- Floor of an adjustable foot holder on a radiotherapy couch. Staff move the holder by hand to suit each patient.
- Two upright side plates stand on it. Each is 12 mm thick with a foot 218 long; their inner faces are 468 apart.
- Two locating pins, 10 mm across and 16 long, sit in it and drop into a 12 mm plate below. They are 340 apart and 100 from the foot end of the side plates.
- A tilting tray moves above; its lowest point is 10 over the feet of the side plates.
- Load: 270 N from the lower legs, and a push of 300 N along the couch that the pins take.
- Wiped with disinfectant; no metal besides the pins.
- Yearly need: 150.

The side plates set the outline: 468 + 2 × 12 = 492 wide and 218 long, so their outer faces end flush with the base.

It rests on the plate below, so bending hardly matters. The pins decide the thickness. At 8 mm they have half their length in the base and half below it. The push gives 150 / (10 × 8) = 1.9 MPa on average in each hole. It also tilts the pin, since it acts about 4 below the base and so 8 from the middle of the hole: 6 × 150 × 8 / (10 × 8²) = 11.3 MPa more at the hole's lower edge. That makes 13 MPa, and ABS yields near 40, so it holds. The holes are 10.2, and the pins are glued.

A window of 280 × 138 in the middle takes out about 0.3 kg, which helps a part that is lifted by hand. It leaves strips 40 wide along both long edges, and 25 between each pin hole and the window.

ABS sheet is cut on a CNC router in one clamping, holes included. A laser would melt and char the edges at this thickness, and draws toxic fumes from ABS. It bonds well to side plates of the same plastic, so no screws show in images.

The model, in build123d:

```python
"""Foot base. x runs across the couch and y along it, toward the head; the foot end lies at y = -2520 and the underside on z = 0."""

from build123d import *

INDEX_D = 10
AID_T = 12
AID_PIN_X = 170
AID_PITCH = 40
AID_FIRST = -2540
AID_COUNT = 18
FEET_INDEX = 3
FOOT_BASE_Y = (-2520, -2302)
FOOT_BASE_T = 8
FOOT_TRAY = (468, (-15, 178), 15)
SIDES = (1, -1)
STANDING = (Align.CENTER, Align.CENTER, Align.MIN)


def boss(d, z0, z1, at=((0, 0),), plane=Plane.XY, mode=Mode.ADD):
    """Round bosses that stand on a plane."""
    with Locations(*(plane.location * Pos(x, y, min(z0, z1)) for x, y in at)):
        Cylinder(d / 2, abs(z1 - z0), align=STANDING, mode=mode)


def bore(d, z0, z1, at=((0, 0),), plane=Plane.XY):
    boss(d, z0, z1, at, plane, Mode.SUBTRACT)


AID_Y = [AID_FIRST + k * AID_PITCH for k in range(AID_COUNT)]


def aid_pins(index):
    return [(s * AID_PIN_X, AID_Y[index]) for s in SIDES]


with BuildPart() as base:
    with BuildSketch():
        with Locations((0, sum(FOOT_BASE_Y) / 2)):
            RectangleRounded(FOOT_TRAY[0] + 2 * AID_T, FOOT_BASE_Y[1] - FOOT_BASE_Y[0], 2)
            RectangleRounded(2 * AID_PIN_X - 60, FOOT_BASE_Y[1] - FOOT_BASE_Y[0] - 80, 20, mode=Mode.SUBTRACT)
    extrude(amount=FOOT_BASE_T)
    bore(INDEX_D + 0.2, 0, FOOT_BASE_T, aid_pins(FEET_INDEX))

result = base.part
```
